Two actuators on a shelf in the console work the engine's throttle and shift through push-pull cables. Something must hold the cables' outer ends still, guide all other lines out, and cover most of the opening they leave by.

Datum: console's middle (x), outer face of its aft wall (y, forward), top of the shelf (z). The actuator rods run aft at x = ±35, z = 22. Each cable ends in an M12 x 1.5 bulkhead hub with 14 mm of thread, and pushes or pulls with up to 200 N. The other lines form two bundles at x = ±35, z = 72, each in a snap bush for a 50 mm hole.

The wall is 6 mm thick; its opening is 140 mm wide and reaches z = 105. The shelf has M4 nuts at x = ±15 and ±125, y = 32. Units on the shelf begin at y = 50. Expect damp, salty air. 20 a year.

One angle of 3 mm aluminium 5052-H32 does all three jobs. Its upright wall stands 6.5 mm inside the console's wall, is 340 mm wide and 124 mm high, and so overlaps the opening at the top and both sides. Its foot runs 30 mm forward from the wall's middle and stops short of the units on the shelf.

The hubs sit in 12.2 mm holes straight in line with the actuator rods, so the cores are not bent. They lie only 22 mm above the shelf, which keeps the lever short: 200 N x 22 mm = 4.4 N m. If just 60 mm of the bend's length carries that, the stress is 49 MPa.

The 50 mm bush holes lie directly above, with 19 mm of metal left between each pair of holes and 20 mm between the two bushes. Four 4.5 mm holes in the foot meet the shelf's nuts, two of them close to the hubs where the pull is.

Laser cutting and one bend with a 3 mm inside radius need no tooling. Powder coating keeps the salt off.

The part in build123d (millimetres):

```python
"""Cable anchor.

x and z count as in the brief, but y = 0 is the middle of the upright wall, 14 mm forward of the outer face of the console's aft wall.
"""

from build123d import *

SHEET, BEND_R = 3, {2: 2, 3: 3, 5: 8, 6: 9}  # the inside radius of a bend, by thickness
ACTUATOR_X = 35
ACTUATOR_Z = 22
ANCHOR_Y, ANCHOR, ANCHOR_SCREWS, ANCHOR_HOLE = 1414, (340, 124), (-125, -15, 15, 125), 12.2  # it covers most of the opening in the console's wall; ANCHOR_Y is its place in the boat, and drops out here
PORT_BUSH, BUSH_Z = 50, 72  # a bush over each push-pull cable takes all other lines


def facing(at, way):
    """The place at a point whose z axis points that way."""
    return Plane(at, z_dir=way).location


def bores(holes):
    """Cutters for holes given as (place, diameter, depth)."""
    return [place * Pos(0, 0, -depth) * Solid.make_cylinder(d / 2, depth + 2) for place, d, depth, *_ in holes]


def strip(corners, t=SHEET):
    """The section of bent sheet, from the corners of its middle line."""
    with BuildSketch(mode=Mode.PRIVATE) as section:
        with BuildLine():
            FilletPolyline(*corners, radius=BEND_R[t] + t / 2)
        trace(line_width=t)
    return section.sketch


def anchor_screws():
    return [(x, ANCHOR_Y + 18) for x in ANCHOR_SCREWS]


def anchor_line():
    return [(30, SHEET / 2), (0, SHEET / 2), (0, ANCHOR[1])]


def on_anchor(x, z):
    """A place on the anchor's aft face."""
    return facing((x, -SHEET / 2, z), (0, -1, 0))


def anchor_holes():
    """For the two cable hubs, the two bushes and its own screws."""
    return [*[(on_anchor(s * ACTUATOR_X, z), d, 5) for z, d in ((ACTUATOR_Z, ANCHOR_HOLE), (BUSH_Z, PORT_BUSH)) for s in (-1, 1)],
            *[(Pos(x, y - ANCHOR_Y, SHEET), 4.5, 5) for x, y in anchor_screws()]]


with BuildPart() as anchor:
    extrude(Plane.YZ * strip(anchor_line()), ANCHOR[0] / 2, both=True)
    add(bores(anchor_holes()), mode=Mode.SUBTRACT)

result = anchor.part
```
